This piece closes one side of one pole of a DIN rail circuit breaker; we need 1,000,000 a year. Dimensions run forward from the rail face, up from the foot and outward from the seam, where it has 8.75 mm. It fits a 35 mm rail with 1 mm lips, centred 44 mm up, and a 46 mm panel window 44 mm forward. It carries the handle's 2 mm axle at (57.5, 44), ending 7 mm outward, and the trip lever's 4 mm journal at (49.5, 47.5). The other half meets it with 3.9 mm spigots, 4.5 mm high, round 2 mm rivets at (40.5, 72.7), (-0.5, 68.5), (49.5, 60), (8, 37.5), (22, 15.6) and (40.5, 17), and with a 5 mm high tongue, 0.82 to 1.9 mm inside the outline, near live parts. A 2.5 mm high tongue also stands on the gas side of the exhaust's wall, whose middle runs from (26.7, 59.4) through (6.4, 59.4) to (6.4, 75.3). Inside are 400 V and hot arc gas, which must leave at the upper rear.

The cover insulates, locates and closes, so it is one moulding in flame-retardant PA6-GF30. The mould opens across the width. Side wall 1.25 mm, rim 1.4 mm and ribs about 1.2 mm keep the sections even, and the rim and ribs have 0.6° draft.

The sockets are 4.05 mm wide and 4.8 mm deep, so the spigots locate with 0.15 mm play and never bottom before the seam closes. Near live parts a 5.3 mm deep recess leaves a 0.8 mm outer lip over the base's tongue, which lengthens the path through the joint.

The axle sits in a 2.1 mm bore and the trip lever in a 4.2 mm one. Two gas vents are notches in the seam edge, so they need no side core. Rivet ends sink into 0.7 mm counterbores and stay inside the 8.75 mm. The nose is 45 mm high, 0.5 mm clear of the window on each side.

CAD program (FreeCAD, mm):

```python
"""Cover.

X runs back to the rail face (0), so all that lies forward of it has a negative X. Y runs up from the foot.
Z is 0 at the seam: the outer side is built at negative Z, and the last step mirrors it to positive Z.
"""

import FreeCAD as App
import Part
from FreeCAD import Vector
from math import cos, radians, sin, sqrt, tan


def polar(centre, r, angle):
    return centre[0] + r * cos(radians(angle)), centre[1] + r * sin(radians(angle))


PITCH, HEIGHT, NOSE = 17.5, 88, 45
MID = HEIGHT / 2
SIDE, WALL, RIB, DRAFT, PLAY = 1.25, 1.4, 1.2, 0.6, 0.1
OUTSIDE = -PITCH / 2
FLOOR = OUTSIDE + SIDE
SHOULDER, BROW, FRONT = -44, -42.5, -58
NOSE_LOW, NOSE_TOP = MID - NOSE / 2, MID + NOSE / 2
RECESS, LIP_SLOT, HOOK, BACK = 35.4, 1.2, 2, 5.5  # hat rail EN 60715, 35 x 7.5
RAIL_LOW, RAIL_TOP = MID - RECESS / 2, MID + RECESS / 2
CHANNEL = -7  # floor of the rail slider's channel
CASE = [(BROW, 0), (CHANNEL, 0), (CHANNEL, 17), (-1, 17), (-1, RAIL_LOW), (0, RAIL_LOW), (0, RAIL_TOP),
        (LIP_SLOT, RAIL_TOP), (2.2, RAIL_TOP - HOOK), (BACK, RAIL_TOP - HOOK), (2.5, HEIGHT), (BROW, HEIGHT),
        (SHOULDER, NOSE_TOP), (FRONT + 1, NOSE_TOP), (FRONT, MID), (FRONT, 28.6), (FRONT + 0.5, 28.1),
        (FRONT + 1, NOSE_LOW), (SHOULDER, NOSE_LOW)]
ROOM = [(BROW, 0), (CHANNEL, 0), (CHANNEL, 17), (-1, 17), (-1, 27), (0, 28), (0, RAIL_TOP), (5.3, RAIL_TOP),
        (2.5, HEIGHT), (BROW, HEIGHT), (SHOULDER, NOSE_TOP), (FRONT + 1, NOSE_TOP), (FRONT, MID), (FRONT, 32),
        (FRONT + 1, NOSE_LOW), (SHOULDER, NOSE_LOW)]
FIN = [(CHANNEL, 0), (7, 0), (7, 8), (2.5, 11.5), (2.5, RAIL_LOW), (CHANNEL, RAIL_LOW)]
RIVETS = [(-40.5, 72.7), (0.5, 68.5), (-49.5, 60), (-8, 37.5), (-22, 15.6), (-40.5, 17)]
RIVET_HOLE = 2.4
RIVET_HEAD = 4.6
RIVET_SINK = 0.7
BOSS, SPIGOT_D, SPIGOT = 5.7, 3.9, 4.5
LAP, LAP_ZONES = 5, [(-60, -41, 20.2, 36), (-60, -41, 63.2, 69.5), (-3, 0.5, 30, 65)]
PEG_HOLES, JIG_HOLE = [(-54.5, 60), (-6.5, 20.6)], (-11, 14.8)
BLANK_D = 11.4
BLANK_T = 1
PORT = (3.2, 5.4, -1.7, 1.7)
PORT_AT = 105
VENTS, VENT_PITCH, MARKS = 85.6, 2.2, [((-27.5, 43.5), 4), ((-50, 35.5), 2.5)]
DUCT = ([(-26.7, 59.4), (-6.4, 59.4), (-6.4, 75.3)], 1.8, 0, 0.5)  # the exhaust's wall
TERMINALS = (MID - 35.5, MID + 35.5)
DRIVER_HOLE, STRAP_AT, MOUTH, ENTRY = 7.6, -14.5, (-39.5, -12.8), 8.6
COLLAR, COLLAR_BORE = -39.45, 7
COMB_GAP = 1.8
CAGE_T = 2
STRIP_W = 7
STRAP = ([(STRAP_AT, 3.2), (STRAP_AT, 19.25), (-23.5, 19.25)], 1.5, 8, 1.2)
CAGE_BACK = (STRAP[1] + CAGE_T) / 2 + COMB_GAP
RUNNER = ([(-23.5, 20.5), (-16, 20.5), (-11.3, 40.9), (-2.5, 42.6), (-2.5, 56)], 1, STRIP_W, 1)
FIXED = ([(-31.8, 35.6), (-20, 35.6), (-20, 40.7), (-26.45, 42.7), (-26.45, 54.5)], 1.5, STRIP_W, 1.2)
YOKE = ([(-38.2, 40.6), (-27.8, 40.6), (-27.8, 57.9), (-35, 57.9)], 1.2, STRIP_W, 0.8)
AXLE, CHEEK_R, DRUM_R, DRUM_W, SWING = (-57.5, MID), 6.8, 5.8, 9, 86
STALK = 4.2
PIN_D = 2
PIN_L = 14
RUN = 0.15
ELBOW = (-53.2, 32.4)
ELBOW_ON = (-51.2, 28.6)
TRIP = (-49.5, 47.5)
OVERRUN = 5
ARM_T = 2
LATCH_Z = (1.15, 4.8)
LEVER_Z = (3.9, 5.3)
PAD_Z = 6.5
JOURNAL = 4
SPRING_AT = (-46, 23.35)
SPRING_SEAT = 32
FRAME, FRAME_AT, FRAME_RIBS = (17.8, 13, 1.5), (-16.6, 60.3), 15.6
ADJUSTER = (STRAP_AT + (STRAP[1] + COMB_GAP) / 2, FRAME_AT[1] + FRAME[2])
KEYWAY = 1.8
LINER_T, LINER_PEGS = 1.5, [(-23, 38.7), (-12, 26)]
LINER_Z = STRIP_W / 2 + PLAY + LINER_T
SLIDER_AT = (-4, 5)
CONTACT_SPRING = (0.7, 4.4, 6, 10.4, SPRING_SEAT - SPRING_AT[1])  # 5 N at the contact
UP = Vector(0, 0, 1)


def mitre(behind, ahead):
    """The way of a corner whose two sides both move to their left by 1."""
    a = Vector(-behind.y, behind.x, 0).normalize()
    b = Vector(-ahead.y, ahead.x, 0).normalize()
    return (a + b) * (1 / (1 + a.dot(b)))


def outline(points):
    """The corners of a polygon, anticlockwise: [point], or the three points of an arc.

    A point is given as (x, y), or as (x, y, radius) where it is rounded.
    """
    spots = [Vector(p[0], p[1], 0) for p in points]
    sketch = []
    for i, at in enumerate(spots):
        radius = points[i][2] if len(points[i]) == 3 else 0
        if radius:
            back = (spots[i - 1] - at).normalize()
            on = (spots[(i + 1) % len(spots)] - at).normalize()
            half = back.getAngle(on) / 2
            inward = (back + on).normalize()
            reach = radius / tan(half)
            sketch.append([at + back * reach, at + inward * (radius / sin(half) - radius), at + on * reach])
        else:
            sketch.append([at])
    return sketch


def narrowed(sketch, d):
    """An outline with all its sides moved inwards."""
    moved = []
    for i, corner in enumerate(sketch):
        if len(corner) == 3:
            a, b, c = corner
            circle = Part.Circle(a, b, c)
            part = d / circle.Radius
            if (b - a).cross(c - b).z < 0:
                part = -part
            moved.append([p + (circle.Center - p) * part for p in corner])
        else:
            at = corner[0]
            moved.append([at + mitre(at - sketch[i - 1][-1], sketch[(i + 1) % len(sketch)][0] - at) * d])
    return moved


def wire(sketch, z):
    level = Vector(0, 0, z)
    edges = []
    for corner, following in zip(sketch, sketch[1:] + sketch[:1]):
        if len(corner) == 3:
            edges.append(Part.Arc(*[p + level for p in corner]).toShape())
        if (following[0] - corner[-1]).Length > 1e-6:
            edges.append(Part.LineSegment(corner[-1] + level, following[0] + level).toShape())
    return Part.Wire(edges)


def rise(sketches, start, end, draft=DRAFT):
    """Extrudes outlines from one level of Z to another, narrowing by the draft."""
    if not draft:
        return [Part.Face(wire(s, start)).extrude(Vector(0, 0, end - start)) for s in sketches]
    inset = abs(end - start) * tan(radians(draft))
    return [Part.makeLoft([wire(s, start), wire(narrowed(s, inset), end)], True, True) for s in sketches]


def discs(d, centres, start, end, draft=DRAFT):
    """Round prisms from one level of Z to another, narrowing by the draft."""
    length, way = abs(end - start), Vector(0, 0, end - start)
    if not draft:
        return [Part.makeCylinder(d / 2, length, Vector(x, y, start), way) for x, y in centres]
    tip = d / 2 - length * tan(radians(draft))
    return [Part.makeCone(d / 2, tip, length, Vector(x, y, start), way) for x, y in centres]


def boxes(*spans, radius=0):
    """Rectangles, each as (x from, x to, y from, y to)."""
    return [outline([(x0, y0, radius), (x1, y0, radius), (x1, y1, radius), (x0, y1, radius)])
            for x0, x1, y0, y1 in spans]


def both_ends(*spans):
    """Rectangles at the lower terminal, and their mirror images at the upper one."""
    return [*spans, *[(x0, x1, HEIGHT - y1, HEIGHT - y0) for x0, x1, y0, y1 in spans]]


def fillet(points, radius, *corners):
    return [(p[0], p[1], radius) if p[:2] in corners else p for p in points]


def band(form, play=0):
    """The edge view of a bent strip."""
    path, t, _, r = form
    half = t / 2 + play
    spots = [Vector(x, y, 0) for x, y in path]
    legs = [b - a for a, b in zip(spots, spots[1:])]
    right, left = [], []
    for at, behind, ahead in zip(spots, legs[:1] + legs, legs + legs[-1:]):
        shift = mitre(behind, ahead) * half
        turn = behind.cross(ahead).z
        outer, inner = r + t / 2 + half, r + t / 2 - half
        if at is spots[0] or at is spots[-1]:
            outer = inner = 0
        elif turn < 0:
            outer, inner = inner, outer
        right.append((at.x - shift.x, at.y - shift.y, outer))
        left.append((at.x + shift.x, at.y + shift.y, inner))
    return outline(right + left[::-1])


def blend(before, after, way, radius=3):
    """The fillet between a side of the nose and the round cheek, above (-1) or below (1) the axle."""
    start, axle = Vector(before[0], before[1], 0), Vector(*AXLE, 0)
    along = (Vector(after[0], after[1], 0) - start).normalize()
    out = Vector(along.y, -along.x, 0)
    gap = radius - (axle - start).dot(out)
    reach = sqrt((CHEEK_R + radius) ** 2 - gap ** 2)
    on_side = start + along * ((axle - start).dot(along) + way * reach)
    centre = on_side + out * radius
    on_cheek = axle + (centre - axle) * (CHEEK_R / (CHEEK_R + radius))
    middle = centre + ((on_side + on_cheek) * 0.5 - centre).normalize() * radius
    return [on_side, middle, on_cheek] if way < 0 else [on_cheek, middle, on_side]


def case_outline(points=CASE):
    points = fillet(points, 1.2, (BROW, HEIGHT), (2.5, HEIGHT), (FRONT + 1, NOSE_LOW))
    points = fillet(points, 0.6, (BROW, 0), (FRONT + 1, NOSE_TOP), (BACK, RAIL_TOP - HOOK))
    sketch = outline(points)
    at = points.index((FRONT, MID))
    above = blend(points[at - 1], points[at], -1)
    below = blend(points[at], points[at + 1], 1)
    cheek = [above[-1], Vector(AXLE[0] - CHEEK_R, MID, 0), below[0]]
    return sketch[:at] + [above, cheek, below] + sketch[at + 1:]


def lap(outer, inner, end):
    """A band inside the rim, where live parts lie near the seam: the halves overlap there"""
    near, far = narrowed(outline(CASE), outer), narrowed(outline(CASE), inner)
    near, far = near + near[:1], far + far[:1]
    bands = []
    for zone, (first, last) in zip(LAP_ZONES, ((14, 20), (11, 15), (5, 8))):  # corners of the case
        strip = near[first:last] + far[first:last][::-1]
        bands.append(rise([strip], 0, end)[0].common(rise(boxes(zone), 0, end)[0]))
    return bands + rise(boxes((CHANNEL - inner, CHANNEL - outer, 1.8, 15.5)), 0, end)  # behind the lower cage


def shell_side():
    """The flat side, with the fin that guides the rail slider."""
    side = case_outline(fillet([CASE[0], *FIN[1:5], *CASE[5:]], 1, *FIN[1:4]))
    full = rise([side], FLOOR, -6.2, 0)[0]
    gaps = rise(boxes((2.2, 3.8, 0.8, 4), (4.6, 6.2, 0.8, 4))
                + [outline([(2.2, 4.8), (6.2, 4.8), (6.2, 7.4), (2.2, 10.4)])], FLOOR, -6.2, 0)
    guide = [full.common(b).cut(gaps)
             for b in rise(boxes((LIP_SLOT + 0.2, 8, 0, RAIL_LOW), (-2.2, -1, 0, 17.5)), FLOOR, -6.2, 0)]
    panels = boxes((-34.5, -28, 10, 22.5), (-56, -45, 24, 39.5), radius=1.2)

    p = rise([side], FLOOR, OUTSIDE, 3)[0].fuse(guide)
    p = p.cut(rise(boxes((-6.4, -4, 6, 14), (MOUTH[0], -27.5, -1, 1.4), (-24.5, -21.5, -1, 2),
                         (MOUTH[0], -37.5, 86.5, 89), (MOUTH[0], -17, 87.2, 89)), OUTSIDE, FLOOR, 0))
    p = p.cut(discs(1.4, [(AXLE[0] - 4.7, MID)], OUTSIDE, FLOOR, 0))  # for a seal or lock-off clip
    p = p.cut(rise(boxes((-40.5, -27.5, -1, 3.2), (-9.5, CHANNEL, -1, 1), (-70, FRONT - 0.8, 30, 58)),
                   OUTSIDE, OUTSIDE + 0.4, 0)
              + discs(1.2, [(-2.7, MID)], OUTSIDE, OUTSIDE + 0.4, 0))
    p = p.cut(rise(panels, OUTSIDE, OUTSIDE + 0.15, 0))
    for at, d in MARKS:  # shallow round fields
        p = p.cut(discs(d, [at], OUTSIDE, OUTSIDE + 0.25, 0))
    return p


def shell_wall():
    """The rim, with the handle's window, the terminal mouths and the driver holes."""
    room = narrowed(outline(ROOM), WALL)
    apex = (STALK / 2 / sin(radians(SWING / 2)), 0)
    bottom = -DRUM_W / 2 - 0.2
    wedge = rise([outline([apex, polar(apex, 16, 180 - SWING / 2), polar(apex, 16, 180 + SWING / 2)])], 0, bottom)[0]
    # The handle may overrun OFF, so that it always draws the latch to its stop
    window = [wedge.rotated(Vector(0, 0, 0), UP, angle).translated(Vector(*AXLE, 0)) for angle in (0, OVERRUN)]
    window += discs(2 * DRUM_R + 0.4, [AXLE], 0, bottom)

    p = rise([case_outline()], FLOOR, 0)[0]  # the seam runs in the pole's middle all round
    p = p.cut(rise([room], 0, FLOOR) + discs(2 * (CHEEK_R - RIB), [AXLE], 0, FLOOR))
    p = p.cut(window)
    p = p.cut(rise(boxes(*both_ends((*MOUTH, -1, 2))), 0, FLOOR))
    p = p.cut(rise(boxes(*both_ends((MOUTH[1] - 1, CHANNEL - 2, -1, 2))), 0, -ENTRY / 2))
    # A collar keeps the opened screw's head out of a finger's reach
    p = p.fuse(rise(boxes(*both_ends((BROW, COLLAR, 4, 13))), FLOOR, 0))
    for y in TERMINALS:
        p = p.cut(Part.makeCylinder(DRIVER_HOLE / 2, 4, Vector(BROW - 2, y, 0), Vector(1, 0, 0)))
        p = p.cut(Part.makeCylinder(COLLAR_BORE / 2, 8, Vector(BROW - 4, y, 0), Vector(1, 0, 0)))
    return p


def shell_ribs():
    """Partitions, guides, and ribs that are notched for the conductors"""
    x, seat, back = SPRING_AT[0], CONTACT_SPRING[1] / 2 + 0.2, STRAP_AT + CAGE_BACK + CAGE_T / 2 + PLAY
    (length, width, t), (middle, bed) = FRAME, FRAME_AT
    # Terminal chambers, the slider spring's ledge and the contact spring's cradle
    ribs = rise(boxes(*both_ends((BROW, CHANNEL, 12.7, 13.9), (back, CHANNEL - 0.8, WALL, 13.9)),
                      (-26.7, -25.5, 54.6, 59), (CHANNEL - 0.5, -1, SLIDER_AT[1] - WALL, SLIDER_AT[1]),
                      (x - seat - 0.9, x - seat, NOSE_LOW + 1, 24.4), (x + seat, -41.2, NOSE_LOW + 1, 24.4),
                      (-43, -41.2, 18, NOSE_LOW + WALL)), FLOOR, 0)
    # The exhaust is walled off from the thermal release all the way to the vents
    ribs += rise([band(DUCT)], FLOOR, 0)
    # A ledge keeps a busbar pin from the gap behind the cage
    ribs += rise(boxes(*both_ends((back - CAGE_T, back + 1, 3.1, 4.3))), FLOOR, 0)
    # Guides of the cages, the contact arm and its spring; pocket of the arc chute
    ribs += rise(boxes(*both_ends((-41.8, back + 1, 3.1, 4.3))), FLOOR, -4.8)
    ribs += rise(boxes(*both_ends((-30, back + 1, 7.9, 9.1))), FLOOR, -ENTRY / 2 - CAGE_T - 0.2)
    ribs += rise(boxes((-30.6, -29.4, 24.5, 30)), FLOOR, -ARM_T / 2 - 0.3)
    ribs += rise(boxes((x - 0.6, x + 0.6, NOSE_LOW + 1, 26.5)), FLOOR, -seat)
    ribs += rise(boxes((-24, -5, 56.1, 57.1), (-24, -12, 42.9, 43.9)), FLOOR, -6)
    ribs += rise(boxes(*both_ends((STRAP_AT - 2, STRAP_AT + 2, 3.25, 4.3), (-22.6, -21.4, 13.5, 20.9)),
                       (-22.6, -21.4, 20.5, 22.2), (-31.8, -30.8, 33.8, 37.6), (-29.3, -25.9, 48.4, 49.6),
                       (-3.1, -1, 50, 51.2)), FLOOR, -2.7)
    p = ribs[0].fuse(ribs[1:])
    upper_strap = ([(px, HEIGHT - py) for px, py in STRAP[0]], *STRAP[1:])
    for form in (STRAP, RUNNER, FIXED, YOKE, upper_strap):
        p = p.cut(rise([band(form, PLAY)], 0, -form[2] / 2 - PLAY))
    # The bimetal's frame wedges without play into two tapering slots
    ends = (middle - FRAME_RIBS / 2, middle + FRAME_RIBS / 2)
    p = p.fuse(rise(boxes(*[(end - 0.7, end + 0.7, bed - 1, bed + t + WALL) for end in ends]), FLOOR, -4))
    p = p.cut(rise(boxes((middle - length / 2, middle + length / 2, bed, bed + t)), -4, -width / 2 - PLAY))
    # A key reaches the calibration screw of the closed pole through the upper busbar entry
    return p.cut(rise(boxes((ADJUSTER[0] - KEYWAY / 2, ADJUSTER[0] + KEYWAY / 2, 73, 76)), 0, -KEYWAY / 2))


def shell():
    """What base and cover have in common, lying on its outer side."""
    p = shell_side().fuse(shell_wall()).fuse(shell_ribs())
    p = p.fuse(discs(BOSS, RIVETS, FLOOR, 0) + discs(5.4, PEG_HOLES, FLOOR, 0)
               + rise(boxes((-13.1, -8, 12.7, 17)), FLOOR, 0))
    p = p.fuse(discs(3, LINER_PEGS, FLOOR, -LINER_Z))
    # Accessory opening with the trip lever's bearing, and the pocket for an accessory's catch
    p = p.fuse(discs(BLANK_D + 2, [TRIP], FLOOR, -PAD_Z) + rise(boxes((-2.2, 2.6, 77.8, 82.2)), FLOOR, -PAD_Z))
    p = p.cut(discs(BLANK_D, [TRIP], OUTSIDE, OUTSIDE + BLANK_T, 0)
              + rise(boxes((-1.2, 1.2, 78.8, 81.2)), OUTSIDE, OUTSIDE + BLANK_T, 0))
    p = p.cut(discs(RIVET_HEAD + 0.4, RIVETS, OUTSIDE, OUTSIDE + RIVET_SINK, 0)
              + discs(4.2, PEG_HOLES, OUTSIDE, OUTSIDE + RIVET_SINK, 0))
    p = p.cut(discs(RIVET_HOLE, RIVETS, OUTSIDE, FLOOR, 0))
    p = p.cut(discs(2.2, [JIG_HOLE], OUTSIDE, 0, 0) + discs(2.8, PEG_HOLES, OUTSIDE, 0, 0)
              + discs(JOURNAL + 0.2, [TRIP], OUTSIDE, 0, 0))
    port = rise(boxes(PORT), OUTSIDE, 0, 0)[0]  # for the trip coupler between two poles, or the plug that shuts an outer side
    return p.cut([port.rotated(Vector(0, 0, 0), UP, angle).translated(Vector(*TRIP, 0))
                  for angle in (PORT_AT, PORT_AT + 180)])


def axle_boss(p, top):
    p = p.fuse(discs(4, [AXLE], FLOOR, top))
    p = p.cut(discs(PIN_D + PLAY, [AXLE], top, -PIN_L / 2 - PLAY, 0))
    return p.cut(discs(1.4, [AXLE], OUTSIDE, 0, 0))


def duct_lap(play):
    """The gas side of the exhaust's wall, on which the halves overlap"""
    (left, y), _, (x, top) = DUCT[0]
    half = DUCT[1] / 2 + play
    return boxes((left - play, x + half, y - half, y + play / 4), (x - play / 4, x + half, y - half, top + play))


def pin_skid(top):
    """Carrier and latch run between two of these, which keep them on their pins"""
    start = Vector(*ELBOW, FLOOR)
    way = Vector(*ELBOW_ON, FLOOR) - start
    length, height = way.Length, top - FLOOR
    foot = RIB / 2
    crest = foot - height * tan(radians(DRAFT))
    bar = Part.Face(Part.makePolygon([Vector(-foot, 0, 0), Vector(foot, 0, 0), Vector(crest, 0, height),
                                      Vector(-crest, 0, height), Vector(-foot, 0, 0)])).extrude(Vector(0, length, 0))
    tip = Part.makeCone(foot, crest, height, Vector(0, length, 0), UP, 180)
    tail = tip.mirror(Vector(0, length / 2, 0), Vector(0, 1, 0))
    skid = bar.fuse([tip, tail])
    skid.Placement = App.Placement(start, App.Rotation(Vector(0, 1, 0), way))
    return skid


def vents(*rows):
    return rise(boxes(*[(1, 5, VENTS - VENT_PITCH * k - 0.6, VENTS - VENT_PITCH * k + 0.6) for k in rows]), 0, -1.6)


p = shell()
p = p.cut(vents(0.5, 1.5))
p = axle_boss(p, -DRUM_W / 2 - 0.2)
p = p.fuse(pin_skid(-LATCH_Z[1] - PLAY))
# Level with the accessory pad, a rib keeps the link in its holes over the whole stroke
p = p.fuse(rise(boxes((ELBOW[0], ELBOW[0] + RIB, 31.3, 42.5)), FLOOR, -PAD_Z))
p = p.fuse(rise(boxes((-47.8, -46.3, 55.5, 60)), FLOOR, -LEVER_Z[0]))  # the trip lever's stop
p = p.cut(discs(SPIGOT_D + RUN, RIVETS, 0, -SPIGOT - 0.3))
p = p.cut(discs(RIVET_HOLE, RIVETS, FLOOR, 0))
p = p.cut(lap(0.8, 2, -LAP - 0.3))
p = p.cut(rise(duct_lap(PLAY), 0, -LAP / 2 - 0.3))

result = p.removeSplitter().mirror(Vector(0, 0, 0), UP)
Part.show(result)
```
